- Closes the underside of a robot's cast base against dust and splashes.
- Recess in the base: two half circles of radius 97, centres 72 apart, joined by straight sides; 7.5 deep from the floor face.
- A flat rim 12 wide runs round the recess, with 14 M4 threads on its middle line: one halfway along each straight side, and six round each end, 36° apart, beginning where the side ends.
- A rubber gasket lies between, 0.8 thick when squeezed.
- Nothing may touch the floor; the M4 heads are 4 high.
- Inside, a motor ends 12 above the floor.
- No load but the gasket's. It is removed to reach the motor. 600 a year.

Height settles the thickness. Of the 7.5 mm recess the gasket takes 0.8 and the screw heads 4, so at most 2.7 is left. A 2 mm sheet keeps the heads 0.7 off the floor, and its top lies 5.3 below the motor.

The plate is flat and out of sight: DC01 steel, laser-cut with its holes in one pass and zinc plated against damp from the floor. Steel is also stiffer than aluminium of the same thickness, which helps between screws up to 56 mm apart.

The outline follows the recess with 0.5 mm of play, so it measures 193 by 265. The fourteen 4.5 holes lie on the rim's middle line, 5.5 mm from the plate's edge, with gasket on both sides of each screw.

The part in build123d (millimetres):

```python
"""Bottom plate."""

import math
from build123d import *

CLEAR = {3: 3.4, 4: 4.5, 5: 5.5, 6: 6.6}
BOTTOM = [(0, -36, 97), (0, 36, 97)]
BOTTOM_RIM = 12
SHEET = 2
BOTTOM_SCREW_R = BOTTOM[1][2] - BOTTOM_RIM / 2


def polar(r, angle):
    return r * math.cos(math.radians(angle)), r * math.sin(math.radians(angle))


def arcs_of(circles, grow=0):
    """Start, middle, end and signed radius of each arc of an outline."""
    circles = [(a, b, max(r + grow, 0.5) if r > 0 else r + grow) for a, b, r in circles]
    normals = [math.degrees(math.atan2(q[1] - p[1], q[0] - p[0]) - math.acos((p[2] - q[2]) / math.dist(p[:2], q[:2])))
               for p, q in zip(circles, circles[1:] + circles[:1])]
    arcs = []
    for (a, b, r), first, last in zip(circles, normals[-1:] + normals, normals):
        sweep = (last - first) % 360 if r > 0 else -((first - last) % 360)
        arcs.append((*((a + u, b + v) for u, v in (polar(r, first + part * sweep) for part in (0, 0.5, 1))), r))
    return arcs


def outline(circles, grow=0):
    arcs, edges = arcs_of(circles, grow), []
    for arc, following in zip(arcs, arcs[1:] + arcs[:1]):
        edges += [Edge.make_three_point_arc(*arc[:3]), Edge.make_line(arc[2], following[0])]
    return Face(Wire(edges))


BOTTOM_SCREWS = [(side * BOTTOM_SCREW_R, 0) for side in (-1, 1)]
BOTTOM_SCREWS += [(x, side * (BOTTOM[1][1] + y)) for side in (-1, 1) for x, y in (polar(BOTTOM_SCREW_R, 36 * k) for k in range(6))]
face = outline(BOTTOM, -0.5)
thick = SHEET
holes = {CLEAR[4]: BOTTOM_SCREWS}
window = None

with BuildPart() as plate:
    with BuildSketch():
        add(face)
        if window:
            add(window, mode=Mode.SUBTRACT)
        for d, points in holes.items():
            with Locations(*(point[:2] for point in points)):
                Circle(d / 2, mode=Mode.SUBTRACT)
    extrude(amount=thick)

result = plate.part
```
